- Reinforces a thin wall where a spray hood of about 4 kg hangs and swings on a screw.
- The wall is 2.66 mm stainless sheet with a 9 mm hole for an M8 screw. The hole's centre is 14 mm from the wall's vertical rear edge.
- On the outside, a steel bush with a 24 mm round face is clamped by that screw.
- This piece sits between wall and bush, and the hood's link swings just beyond the bush's shoulder. Wall and bush leave 2.6 mm up to the link, of which at least 0.5 must remain as side play for the hood.
- Mud, herbicide and bare hands nearby.
- Four per machine, 100 a year.

The 2.6 mm gap less 0.5 mm of play leaves 2.1 mm, so I take 1.9 mm sheet. It raises the metal under the bush from 2.66 to 4.56 mm. The material is 304, like the wall, so the two can sit wet against each other without one corroding the other.

The width is 26 mm. That supports the whole 24 mm face of the bush and still ends 1 mm inside the wall's rear edge. The pad reaches 13 mm below the hole and 25 mm above it.

A 9 mm hole takes the M8 screw, which also holds the pad, so there is nothing to weld. The corners have a radius of 7 mm. Laser cutting makes the outline and hole in one go, and tumbling takes off the sharp edges.

CAD program (OpenSCAD, mm):

```openscad
// Pivot pad.

$fn = 96;

sheet = 1.9;
clear_8 = 9;
pivot_pad = [26, 38];
corner = 7;
eps = 1;

// A rectangle from (x0, y0) to (x1, y1) with rounded corners.
module oblong(x0, x1, y0, y1, r) {
    translate([x0 + r, y0 + r])
        offset(r = r)
            square([x1 - x0 - 2 * r, y1 - y0 - 2 * r]);
}

module pivot_pad() {
    wide = pivot_pad[0];
    tall = pivot_pad[1];
    difference() {
        linear_extrude(height = sheet)
            oblong(-wide / 2, wide / 2, -wide / 2, tall - wide / 2, corner);
        translate([0, 0, -eps])
            cylinder(d = clear_8, h = sheet + 2 * eps);
    }
}

pivot_pad();
```
